Dirt thrown up by a floor robot's brush roller has to be led to the bin. This part covers the roller from above and carries its drive.

Datum: floor, under the robot's middle; x sideways, y rearward, z up.
- Roller: 38 diameter, axis at y 37, z 19. It is put in from below.
- The chassis curb ends at z 19, with screw bosses at (-62, 10.5), (28, 10.5), (-62, 63.5) and (62, 63.5).
- Bin mouth: in a wall at y 67.6, 82 wide, z 29 to 41.
- Gearbox: lies flat against x = 79, with screw holes at y 24.6, z 49.9 and y 4.0, z 23.6. Its 12 mm bearing boss enters on the roller's axis. Peak torque 0.25 N m.
- Bearing cap at the other end: 12 diameter, x -73.6 to -88.
- An air duct is screwed on at (±46, 45), z 51.
- Suction 2,300 Pa. 60,000 a year.

I split the roller's chamber at the height of its axis. The hood is then open below, and one core forms both the vault and the throat. It is moulded in ABS with 2 mm walls.

The vault has a radius of 20.5 mm, 1.5 mm more than the bristles, which end at the roller's 19 mm. The throat is 90 mm wide and ends 2.6 mm above the bin's mouth, so no edge of the hood stands in the air's way. Suction presses the hood on to the curb with up to about 2.3 kPa x 159 x 41 mm = 15 N, which helps the joint to seal.

The end wall grows into a flat bracket for the gearbox. Its two screws are 33.4 mm apart, so a jammed roller loads each with 0.25 / 0.0334 = 7.5 N. A slide forms this face and its holes.

At the other end a half-round sleeve holds the bearing cap down. Four lugs, 2.6 mm thick, take the chassis screws, and two posts rise to the duct.

CAD program (build123d, mm):

```python
"""Roller hood."""

import math
from build123d import *

WALL = 2
RIB = 2.4  # root of a tall wall, which its draft thins
DRAFT = 0.6
LEAN = math.tan(math.radians(DRAFT))
SIDES = (1, -1)  # left, right
CUT = Mode.SUBTRACT
RIM_BLEND = 1.5
BAY_Y = 70
INLET = (29, 41)
WHEEL_TRAIN = [(0.5, 12, 30, 0.3), (0.5, 12, 38, 0.3), (0.6, 12, 40, 0.3), (0.6, 16, 36, 0)]  # 59.4 to 1
BRUSH_TRAIN = [(0.5, 12, 42, 0.3), (0.5, 12, 42, 0.3), (0.5, 12, 40, 0.3)]  # 40.8 to 1
ROLLER_TRAIN = [(0.6, 12, 40, 0.3), (0.6, 14, 36, 0.2), (0.6, 36, 28, -0.2)]  # 6.67 to 1, with an idler
WHEEL_AXES, BRUSH_AXES, ROLLER_AXES = ([sum(m * (a + b) / 2 for m, a, b, _ in train[:k]) for k in range(len(train) + 1)] for train in (WHEEL_TRAIN, BRUSH_TRAIN, ROLLER_TRAIN))
BUSH_D = 8
ROLLER_Y = 37
ROLLER_Z = 19
CHAMBER_R = 20.5
CHAMBER_X = (-82, 77)
ROLLER_SLOPE = 38
ROLLER_MOUNTS = [(21, s * 16.7) for s in SIDES]
HOOD_SCREWS, HOOD_LUG_T = [(-62, 10.5), (28, 10.5), (-62, 63.5), (62, 63.5)], 2.6
THROAT_X = 45
CAP_D = 12
CAP_X = (-73.6, -88)
DUCT_Z = 51
DUCT_LUGS = [(s * 46, 45) for s in SIDES]
PILOT = {2.2: 1.8, 2.9: 2.4}


def peg(x, y, z0, z1, d, draft=DRAFT):
    """Round, d across at z0, and narrowing toward z1 by the draft."""
    h, plane = abs(z1 - z0), Plane((x, y, z0), x_dir=(1, 0, 0), z_dir=(0, 0, math.copysign(1, z1 - z0)))
    return Solid.make_cone(d / 2, d / 2 - h * math.tan(math.radians(draft)), h, plane) if draft else Solid.make_cylinder(d / 2, h, plane)


def rod(a, b, d):
    way = Vector(b) - Vector(a)
    return Solid.make_cylinder(d / 2, way.length, Plane(a, z_dir=way))


def drafted(outline, z0, z1, draft):
    """outline(inset) is the section; it is at size at z0 and narrows toward z1."""
    if not draft:
        return Solid.extrude(Face(outline(0)).moved(Pos(0, 0, z0)), (0, 0, z1 - z0))
    inset = abs(z1 - z0) * math.tan(math.radians(draft))
    return Solid.make_loft([outline(0).moved(Pos(0, 0, z0)), outline(inset).moved(Pos(0, 0, z1))], ruled=True)


def slab(x0, x1, y0, y1, z0, z1, r=0, draft=DRAFT):
    """A drafted block with corners of radius r."""
    def outline(g):
        face = Face.make_rect(abs(x1 - x0) - 2 * g, abs(y1 - y0) - 2 * g, Plane(((x0 + x1) / 2, (y0 + y1) / 2, 0)))
        return (face.fillet_2d(r - g, face.vertices()) if r else face).outer_wire()
    return drafted(outline, z0, z1, draft)


def box(x0, x1, y0, y1, z0, z1, r=0):
    return slab(x0, x1, y0, y1, z0, z1, r, 0)


def turned(profile, blended=()):
    """A profile of (r, z) revolved about z, with some of its corners blended."""
    with BuildPart() as body:
        with BuildSketch(Plane.YZ) as section:
            Polygon(*profile, align=None)
            for corner in blended:
                fillet(section.vertices().sort_by_distance(corner)[0], RIM_BLEND)
        revolve(axis=Axis.Z)
    return body.part.solid()


def sideways(profile, x0, x1):
    """A profile of (y, z) extruded along x."""
    return Solid.extrude(Face(Wire.make_polygon([(x0, y, z) for y, z in profile])), (x1 - x0, 0, 0))


def pilot(x, y, mouth, floor, screw):
    """A cored hole for a thread-forming screw, with a lead-in."""
    r, inward = PILOT[screw] / 2, math.copysign(0.3, floor - mouth)
    return turned([(0, mouth), (r + 0.3, mouth), (r, mouth + inward), (r - abs(floor - mouth) * LEAN, floor), (0, floor)]).moved(Pos(x, y))


ROLLER = Location(Plane((0, ROLLER_Y, ROLLER_Z), x_dir=(0, 1, 0), z_dir=(1, 0, 0)))
ROLLER_BOX = ROLLER * Pos(0, 0, CHAMBER_X[1] + WALL) * Rot(0, 0, -ROLLER_SLOPE) * Pos(-ROLLER_AXES[-1], 0)


def spot(place, x=0, y=0, z=0):
    """A point of a unit, in the product's frame."""
    return [round(v, 3) for v in (place * Pos(x, y, z)).position]


def hood_body(inset):
    """The vault over the roller and the throat that slopes up to the bin, solid."""
    g, (x0, x1) = WALL - inset, CHAMBER_X
    vault = rod((-100, ROLLER_Y, ROLLER_Z), (100, ROLLER_Y, ROLLER_Z), 2 * (CHAMBER_R + g)) & slab(x0 - g, x1 + g + 0.3 * (g == WALL), -50, 100, ROLLER_Z, 60)
    end = BAY_Y - RIB - 0.05 + 3 * bool(inset)
    slope = sideways([(ROLLER_Y - 4, ROLLER_Z), (ROLLER_Y - 4, ROLLER_Z + CHAMBER_R - 1 + g), (end + 0.3, INLET[1] + 3 + g), (end, ROLLER_Z)], -60, 60)
    return vault.fuse(slope & slab(-THROAT_X - g, THROAT_X + g, 0, 100, ROLLER_Z, 60))


def mount_holes():
    return [ROLLER_BOX * peg(x, y, -2.6, 40, 3.2, 0) for x, y in ROLLER_MOUNTS]


x0, x1 = CHAMBER_X
(_, y0, z0), (_, y1, z1) = sorted(spot(ROLLER_BOX, *p) for p in ROLLER_MOUNTS)
bracket = [(y0 - 5, ROLLER_Z), (y0 - 4, z0 + 4), (y0 + 6, z0 + 7), (y1 - 4, z1 + 4), (y1 + 4, z1 + 4), (ROLLER_Y + 18, ROLLER_Z + 12), (ROLLER_Y + 19, ROLLER_Z)]
with BuildPart() as hood:
    add(hood_body(0))
    add(sideways(bracket, x1 - 1, x1 + 3) & slab(x1 - 0.3, 100, -50, 100, ROLLER_Z, 60))
    add(box(x1 + WALL, 100, -50, 100, 0, 80), mode=CUT)  # the gearbox lies flat on this face
    add(rod((x0, ROLLER_Y, ROLLER_Z), (CAP_X[1] - 1, ROLLER_Y, ROLLER_Z), CAP_D + 4.3) & slab(CAP_X[1], 0, 0, 100, ROLLER_Z, 60))
    add([*(box(x - 4, x + 4, y + math.copysign(3.6, y - ROLLER_Y), y - math.copysign(8, y - ROLLER_Y), ROLLER_Z, ROLLER_Z + HOOD_LUG_T, 3) for x, y in HOOD_SCREWS),
         *(peg(x, y, DUCT_Z, ROLLER_Z + 15, 5.8, -DRAFT) for x, y in DUCT_LUGS)])
    add(hood_body(WALL), mode=CUT)
    add([rod((x0 + 1, ROLLER_Y, ROLLER_Z), (-100, ROLLER_Y, ROLLER_Z), CAP_D + 0.3), rod((x1 - 2, ROLLER_Y, ROLLER_Z), (100, ROLLER_Y, ROLLER_Z), BUSH_D + 4.3), *mount_holes(),
         *(peg(x, y, ROLLER_Z, ROLLER_Z + HOOD_LUG_T, 3.2, 0) for x, y in HOOD_SCREWS), *(pilot(x, y, DUCT_Z, DUCT_Z - 8.3, 2.9) for x, y in DUCT_LUGS)], mode=CUT)

result = hood.part
```
